Children from four years old start a drawing robot with this large button on its crown, and they will hit it anywhere, not only in the middle. The opening is a 26.7 mm square with 10.25 mm corners, narrowing upward by 0.6° a side, with a 1.3 mm thick guide that begins 113.6 mm above the table; the crown's surface is at 122.3 mm over the opening's middle. The crown is here a 71 mm sphere about the robot's upright axis, which runs 8.3 mm behind the opening's middle. A single switch stands under the middle, with a 3.5 mm plunger whose tip is at 112 mm, a trip force of 1.6 N and 0.25 mm of travel, and the order is for 100,000 buttons a year.

A press at the edge is the hard case, because there is only one switch in the middle. I use the flange as a lever. It is 28.4 mm across and 1.2 mm thick, and has 0.4 mm of room under the guide. Pressed at one edge, the button rocks until the far side of the flange meets the guide, and then pushes the plunger down. Tilted, it bears on the plunger's near edge, 1.75 mm past the middle. The lengths are about 27 to 16 mm, so 0.95 N at the edge gives 1.6 N at the switch.

The same 0.4 mm keeps the crown from holding the switch down.

The button is 26.2 mm square and leaves 0.25 mm a side. Its top follows a 72 mm sphere and stands 1.7 mm above the crown, so small fingers find it.

It is moulded hollow in ABS with a 1.6 mm top. Two crossed ribs stiffen it, and their crossing meets the plunger. The ribs are 0.7 mm thick at the plunger and, with their draft, 0.9 mm where they join the top, which is under 60% of its thickness. Ribs of 1.3 mm at the plunger would be 1.5 mm thick up there, nearly as thick as the top itself, and would sink a cross into its face.

CAD program (CadQuery, mm):

```python
"""Start key. Its origin is the middle of its underside, 112 mm above the table; -y is the robot's front."""

import math
import cadquery as cq

KEY_RIB = 0.7  # the crossed ribs at the plunger; their draft makes them 0.9 at the top, thin enough not to sink its face
DRAFT = 0.6  # degrees, on the sides and ribs
KEY_Y = -8.3
KEY_Z = 112
KEY_FLANGE = 1.2
BIG_KEY, BIG_KEY_CORNER, BIG_KEY_TOP = 26.2, 10, (124.5, 72)  # top: the sphere's height above the table on the robot's upright axis, and its radius


def lean(height, angle=DRAFT):
    return abs(height) * math.tan(math.radians(angle))


def key_outline(grow=0):
    size = BIG_KEY + 2 * grow
    return cq.Sketch().rect(size, size).vertices().fillet(BIG_KEY_CORNER + grow)


def key_prism(grow, tall):
    """The key's outline, grown by grow at the root and drafted toward the tip."""
    root = key_outline(grow)
    tip = key_outline(grow - lean(tall)).moved(cq.Location((0, 0, tall)))
    return cq.Workplane("XY").placeSketch(root, tip).loft(ruled=True)


height, curve = BIG_KEY_TOP
centre = (0, -KEY_Y, height - curve - KEY_Z)
wall, tall = 1.6, height - KEY_Z + 1

grow = 2 * lean(tall)
rib = (
    cq.Workplane("XY")
    .rect(BIG_KEY, KEY_RIB)
    .workplane(offset=tall)
    .rect(BIG_KEY + grow, KEY_RIB + grow)
    .loft(ruled=True)
)
hollow = (
    key_prism(-wall - 0.1, tall)
    .intersect(cq.Workplane("XZ", origin=centre).sphere(curve - wall))
    .cut(rib)
    .cut(rib.rotate((0, 0, 0), (0, 0, 1), 90))
)

flange = cq.Workplane("XY").placeSketch(key_outline(1.1)).extrude(KEY_FLANGE)
result = (
    key_prism(0, tall)
    .intersect(cq.Workplane("XZ", origin=centre).sphere(curve))
    .faces(">Z")
    .edges()
    .fillet(0.7)
    .union(flange)
    .cut(hollow)
)
```
